Thirteen of these on each console, 3,900 a year, pass a fingertip's push to small switches under an aluminium deck. Heights count down from the deck's top: its skin is 2.5 mm thick, with a window 11.6 x 13.6 mm and 3.3 mm corner radii for each button, and the switch has a 3.5 mm round stem that ends at 3 mm, above a body whose top is at 7.5 mm. The stem moves 0.3 mm at 3.2 N and returns by itself; neighbouring windows are 20 mm apart, centre to centre, at the closest, and the shut lid lies 2 mm above the deck.

I mould the button in silicone: it feels soft, needs no separate fixing, and a small compression mould suits the number.

The cap is 11 x 13 mm, which leaves 0.3 mm all round in the window, and its top is flush with the deck. The upper edge is rounded by 0.5 mm.

Below the skin a brim of 13 x 15 mm, 2 mm thick, overlaps the window by 0.7 mm on each side, so the button can't be pulled out. The brim's top is at 3 mm, 0.5 below the skin. Without that gap a switch soldered a little high would be held down all the time.

A 3.3 mm hole through the brim grips the 3.5 mm stem, and the stem's end bears on the cap. Under the brim 2.5 mm remain to the switch body, far more than the 0.3 mm stroke. The mould parts at the brim's top, the widest place.

The part in FreeCAD (millimetres):

```python
"""Button, as it sits in the console: z points up, and the deck's top is at z = 65."""

import FreeCAD as App
import Part
from FreeCAD import Vector

TOP = 65
SKIN = 3  # from the deck's top to the brim's: 2.5 of skin and the gap of 0.5
BUTTON_W = 11
BUTTON_D = 13

CAP_Z, CAP_BRIM = TOP - SKIN - 2, TOP - SKIN


def rounded_box(width, depth, bottom, top, radius):
    """Box centred on the z axis, with its upright edges rounded."""
    box = Part.makeBox(
        width, depth, top - bottom, Vector(-width / 2, -depth / 2, bottom)
    )
    upright = [
        e for e in box.Edges if abs(e.Vertexes[0].Z - e.Vertexes[1].Z) > 0.001
    ]
    return box.makeFillet(radius, upright)


brim = rounded_box(BUTTON_W + 2, BUTTON_D + 2, CAP_Z, CAP_BRIM, 4)

cap = rounded_box(BUTTON_W, BUTTON_D, CAP_BRIM, TOP, 3)
top_edges = [
    e for e in cap.Edges if all(abs(v.Z - TOP) < 0.001 for v in e.Vertexes)
]
cap = cap.makeFillet(0.5, top_edges)

# grips the switch's stem
stem_hole = Part.makeCylinder(3.3 / 2, CAP_BRIM - CAP_Z, Vector(0, 0, CAP_Z))

button = brim.fuse(cap).cut(stem_hole).removeSplitter()

result = button
Part.show(result)
```
